- A fixed axle for three wheel discs on a tracked robot base. It must also clamp everything on it into one stack.
- Datum: the middle disc. Bearings of 17 bore and 12 width sit at 0 and 46 mm to each side; their inner rings are 24.4 across.
- Two steel sleeves, bored 17 and welded to the axle's carrier, reach from 12 to 40 on each side. Loose spacers fill the gaps next to the middle bearing.
- The stack ends 52 from the datum on both sides, and has 0.2 mm of play until it is clamped.
- Dust caps leave a room 40 across, up to 67 from the datum. Up to 54, the outer bearings' circlips narrow it to 29.
- Load: 4.1 kN on any one disc.
- Damp and muddy. 2,000 a year.

An outer disc sits 6 mm beyond its sleeve, so 4.1 kN bends the axle by only 25 N m, or 51 MPa at 17 mm diameter. Clamping in little room is the harder part.

I turn it from C45 hexagon bar as a fitted bolt. The head, 22 across flats and 7 high, needs no separate piece. Its corners are 25.4 across: flat on the bearing, they would stand 0.5 mm past the inner ring, only 0.3 mm from the seal that turns with the disc. So the head has a washer face under it, 21.5 across and 0.5 high, within the 7. It stays on the ring, and holds the corners 0.8 mm from the seal. The shank is 16.98, to slide through sleeves and bearings.

The other end steps down to M10. An M16 nut, about 15 high, would fill the cap's room; the M10 end stops at 65.5. The shoulder lies at 51, 1 mm inside the last ring, so the nut presses on the ring and takes up the play. It must be an M10 flange lock nut, 21.8 across its flange and 11.4 high: a plain one, 16 across flats, has next to nothing to bear on round the ring's 17 bore.

The thread's relief is 7.8 across. At 20 N m the nut pulls about 10 kN, or 209 MPa there, so it mustn't be tightened like an ordinary M10. Zinc plating keeps off rust.

The part in CadQuery (millimetres):

```python
"""Axle. A fitted bolt: the origin is the middle disc's centre, the head lies outboard, toward +Z, and the M10 end has a shoulder and a relief."""

import math

import cadquery as cq

LEAD_IN = 0.5
CHAMFER = 1
DISC_PITCH = 46
WHEEL_BEARING = (17, 40, 12, 24.4)  # 6203: bore, outside, width, inner ring
AXLE_D = 16.98
AXLE_THREAD = 10
AXLE_THREAD_L = 14.5
AXLE_HEAD_AF, AXLE_HEAD_H = 22, 7
AXLE_FACE_D, AXLE_FACE_H = 21.5, 0.5  # the washer face, within the head's height, keeps its corners off the turning seal
AXLE_CLAMP = DISC_PITCH + WHEEL_BEARING[2] / 2
AXLE_SEAT = AXLE_CLAMP - 1
AXLE_TIP = AXLE_SEAT + AXLE_THREAD_L
AXLE_RELIEF_D = 7.8
AXLE_RELIEF_L = 2.5


def turned(profile):
    """A solid of revolution about Z, from (radius, z) points."""
    return cq.Workplane("XZ").polyline(profile).close().revolve(360, (0, 0, 0), (0, 1, 0))


r, face, thread, relief = AXLE_D / 2, AXLE_FACE_D / 2, AXLE_THREAD / 2, AXLE_RELIEF_D / 2
head_top = AXLE_CLAMP + AXLE_HEAD_H
head_cone = turned([(0, AXLE_CLAMP), (AXLE_HEAD_AF / 2 + AXLE_HEAD_H - LEAD_IN, AXLE_CLAMP),
                    (AXLE_HEAD_AF / 2 - LEAD_IN, head_top), (0, head_top)])
shank = turned([(0, AXLE_CLAMP + AXLE_FACE_H), (face, AXLE_CLAMP + AXLE_FACE_H), (face, AXLE_CLAMP), (r, AXLE_CLAMP), (r, LEAD_IN - AXLE_SEAT), (r - LEAD_IN, -AXLE_SEAT), (relief, -AXLE_SEAT), (relief, -AXLE_SEAT - AXLE_RELIEF_L),
                (thread, -AXLE_SEAT - AXLE_RELIEF_L), (thread, CHAMFER - AXLE_TIP), (thread - CHAMFER, -AXLE_TIP), (0, -AXLE_TIP)])

axle = (
    cq.Workplane("XY")
    .workplane(offset=AXLE_CLAMP + AXLE_FACE_H)
    .polygon(6, AXLE_HEAD_AF / math.cos(math.pi / 6))
    .extrude(AXLE_HEAD_H - AXLE_FACE_H)
    .intersect(head_cone)
    .union(shank)
)

result = axle
```
